Design the holder for a small inductive switch on the side of a linear track. The switch must be movable along the track and then stay put.

Take x from the switch's sensing point and z from the bench. The track's side is a flat upright face with a T-slot at z = 15, which takes M5 square nuts. The switch is 28 × 16 × 10, spans x -22 to 6 and z 20 to 36, and faces upward. It has two M3 clearance holes at x = -7 and -18, z = 28; its M3 × 12 screws have their heads seated 8.5 above its back. A metal flag passes overhead at z = 38.

There is no load beyond the switch's own weight and the odd knock. Dust and chips. Three per track, 900 a year.

A flat plate between switch and track does the job, so there is nothing to bend. I laser cut it from 4 mm S235, 40 × 27 with 2 mm corners, and zinc plate it.

The thickness comes from the M3 screws. They reach 12 - 8.5 = 3.5 mm past the switch's back, so 4 mm gives them 3.5 mm of thread and stops them 0.5 short of the track's face. No loose nuts are needed behind.

Two 5.5 mm holes at z = 15 stand 24 mm apart, at x = -20 and 4, so the plate can't turn in the slot. Their screw heads are 8.5 across and end at z = 19.25, just under the switch. The plate itself runs from z = 7 to 34, below the switch's sensing face and well under the flag.

CAD program (FreeCAD, mm):

```python
"""Sensor bracket, drawn lying flat: y here is the height above the bench (the brief's z), and z points outward from the track's side."""

import FreeCAD as App
import Part
from FreeCAD import Vector

BASE_H = 36
SIDE_SLOT_Z = 15
SENSOR_H = 16
SENSOR_Z = BASE_H - SENSOR_H / 2
SENSOR_HOLES = [(-7, SENSOR_Z), (-18, SENSOR_Z)]
BRACKET_L, BRACKET_H, BRACKET_T, BRACKET_R = 40, 27, 4, 2
BRACKET_AT, BRACKET_HOLES = (-8, 20.5), [(-20, SIDE_SLOT_Z), (4, SIDE_SLOT_Z)]
CLEAR = {3: 3.4, 4: 4.5, 5: 5.5, 6: 6.6, 8: 9}

corner = Vector(BRACKET_AT[0] - BRACKET_L / 2, BRACKET_AT[1] - BRACKET_H / 2, 0)
bracket = Part.makeBox(BRACKET_L, BRACKET_H, BRACKET_T, corner)
upright = [e for e in bracket.Edges if e.BoundBox.ZLength > BRACKET_T / 2]
bracket = bracket.makeFillet(BRACKET_R, upright)

holes = [Part.makeCylinder(CLEAR[5] / 2, BRACKET_T + 2, Vector(x, y, -1)) for x, y in BRACKET_HOLES]
holes += [Part.makeCylinder(1.5, BRACKET_T + 2, Vector(x, y, -1)) for x, y in SENSOR_HOLES]
bracket = bracket.cut(holes)

result = bracket
Part.show(result)
```
